- Top of an elevator fork. It holds the cylinder that clamps a magazine and, on every second fork, is a table for single lead frames.
- Datum: fork's top face, front face of the fork's back plate, centre line; y forward.
- Back plate: 12 thick, 104 wide, top edge at height 168.5; carries the head.
- Cylinder: hangs at y 39 with its end at 168.5. M4 threads at two opposite corners of a 20 mm square.
- Lead frame: 230 x 70 x 0.2, laid by a picker with its long edges at y 4 and 74, then pushed out to the right.
- Pusher: 8 mm round tip at y 64, level with the frame, comes in from the left to 47 off centre.
- Drag chain: M4 screw into the rear, y -12, 92 right, height 172.5.
- Loads: clamp 100 N up; picker at most 250 N down, at y 39.
- 600 a year.

The top has to be a flat table and the underside a cylinder mount, so I mill one plate from 6061, 240 x 90 x 10 mm.

A channel 72 mm wide and 2 mm deep runs along the top. Its ribs keep the 70 mm frame in line with 1 mm of play on each side. The cylinder's screw heads sink 4.5 mm into the channel's floor and lie 0.5 mm below it, so the thin frame cannot catch on them.

The round pusher tip reaches almost 4 mm below the frame. It runs in a groove 10 mm wide, 4.5 mm deep and 80 mm long, open at the left end.

The head overhangs its back plate. With 250 N on it, the 8 mm floor sees 250 x 36 / (104 x 8² / 6) = 8 MPa, and each of the two M4 screws in the rear rib 250 x 39 / 6 / 2 = 810 N. Both are low. The chain's thread goes into the rear edge, so no bracket is needed.

CAD program (FreeCAD, mm):

```python
"""Fork head."""

import math
import FreeCAD as App
import Part
from FreeCAD import Vector

FRONT = Vector(0, -1, 0)
PITCH = {2: 0.4, 3: 0.5, 4: 0.7, 5: 0.8, 6: 1, 8: 1.25, 10: 1.5, 12: 1.75}
CLEARANCE = {2: 2.4, 3: 3.4, 4: 4.5, 5: 5.5, 6: 6.6, 8: 9, 10: 11, 12: 13.5}
CAP_HEAD = {2: 3.8, 3: 5.5, 4: 7, 5: 8.5, 6: 10, 8: 13, 10: 16, 12: 18}


def pair(apart, middle=0):
    return (middle - apart / 2, middle + apart / 2)


CYLINDER_L = 32
CYLINDER_NOSE = 3.5
CYLINDER_HOLES = ((-10, -10), (10, 10))
PEN_STROKE = 75
CHAIN = (28, 15)
CHAIN_ROOM = (20, 10)
CHAIN_R = 48
CHAIN_HIGH, CHAIN_FLOOR = 2 * CHAIN_R + CHAIN[1], (CHAIN[1] - CHAIN_ROOM[1]) / 2
CHAIN_SPAN = CHAIN_HIGH + 1
CHAINS = {  # from the fixed end's screw to the bend and to the moving end's screw
    "Lift chain": (116, 50),
}
ROD_FOOT_T = 20
SLIDER_Y = (-36, 24)
SPINE_Y = (30, 40)

TRACK_Y, TRACK_Z = 730, 1000  # front edge and underside of the lead frame
FRAME_WAIST = 692
CHASSIS_T = 20
CHASSIS_TOP = FRAME_WAIST + CHASSIS_T
LEAD_FRAME = (230, 70, 0.2)
MAGAZINE = (240, 78, 120)
FIRST_SLOT = 12
FRAME_WIDTHS = (20, 110)
FORK_Z = TRACK_Z - FIRST_SLOT
FORK_BACK_T = 12
FORK_BACK = SLIDER_Y[0] - FORK_BACK_T
FORK_MIDDLE = FORK_BACK - MAGAZINE[1] / 2
LIFT_Y = TRACK_Y + LEAD_FRAME[1] / 2 - FORK_MIDDLE
LIFT_AT = Vector(0, LIFT_Y, CHASSIS_TOP + SPINE_Y[1] - SLIDER_Y[0] + ROD_FOOT_T)
PAD_T, PAD_OUT, FORK_HEAD_T = 5, 8, 8
HEAD_WAY, PUSHER_WAY = (LEAD_FRAME[1] + 2, 2), (PEN_STROKE + 5, 10, 4.5)  # on the fork's head: width between its ribs and their height; the pusher's groove
FORK_HEAD = MAGAZINE[2] + PAD_T + PAD_OUT + CYLINDER_NOSE + CYLINDER_L
LIFT_CHAIN_AT = Vector(92, SLIDER_Y[0] + CHAIN_SPAN, 302.5)  # in the lift's frame
PUSHER_Y = TRACK_Y + FRAME_WIDTHS[0] / 2  # in line with the narrowest frame


def block(x, y, z, r=0):
    """A box, with radius r on the upright edges."""
    (x0, x1), (y0, y1), (z0, z1) = x, y, z
    box = Part.makeBox(x1 - x0, y1 - y0, z1 - z0, Vector(x0, y0, z0))
    if r:
        upright = [e for e in box.Edges if e.BoundBox.ZLength > (z1 - z0) / 2]
        box = box.makeFillet(r, upright)
    return box


def drill(size, grip, sink, points):
    """Clearance holes and counterbores for upright screws whose heads bear at points."""
    tools = []
    for point in points:
        tools.append(Part.makeCylinder(CLEARANCE[size] / 2, grip, point - Vector(0, 0, grip)))
        tools.append(Part.makeCylinder((CAP_HEAD[size] + 1) / 2, sink, point))
    return tools


def make_fork_head():
    """Carries the clamp. On every second fork the picker lays frames between its ribs, and the pusher's tip runs in its groove.

    The origin is level with the fork's top, on the centre line, 48 behind the front face of the back plate; y runs to the rear.
    """
    top, (length, wide, deep) = FORK_HEAD + FORK_HEAD_T, PUSHER_WAY
    across = pair(MAGAZINE[0])
    head = block(across, (FORK_BACK - MAGAZINE[1], SLIDER_Y[0]), (FORK_HEAD, top + HEAD_WAY[1]), 4)
    head = head.cut(block(across, pair(HEAD_WAY[0], FORK_MIDDLE), (top, top + HEAD_WAY[1])))
    head = head.cut(block(pair(2 * length, -MAGAZINE[0] / 2), pair(wide, PUSHER_Y - LIFT_Y), (top - deep, top), 4.5))

    # screws to the fork's back and to the pad's cylinder
    grip = FORK_HEAD_T - 4.5
    seat = FORK_HEAD + grip
    tools = drill(4, grip, 4.5 + HEAD_WAY[1], [Vector(x, FORK_BACK + FORK_BACK_T / 2, seat) for x in pair(80)])
    tools += drill(4, grip, 4.5, [Vector(x, FORK_MIDDLE - y, seat) for x, y in CYLINDER_HOLES])

    # tapped hole for the lift chain's moving end, two pitches past the screw's tip
    chain_end = LIFT_AT + LIFT_CHAIN_AT + Vector(0, -CHAIN_SPAN, CHAINS["Lift chain"][1])
    depth = math.ceil(8 - CHAIN_FLOOR + 2 * PITCH[4])
    tools.append(Part.makeCylinder(4 / 2, depth, chain_end - Vector(0, LIFT_Y, FORK_Z), FRONT))
    return head.cut(tools).removeSplitter()


result = make_fork_head()
Part.show(result)
```
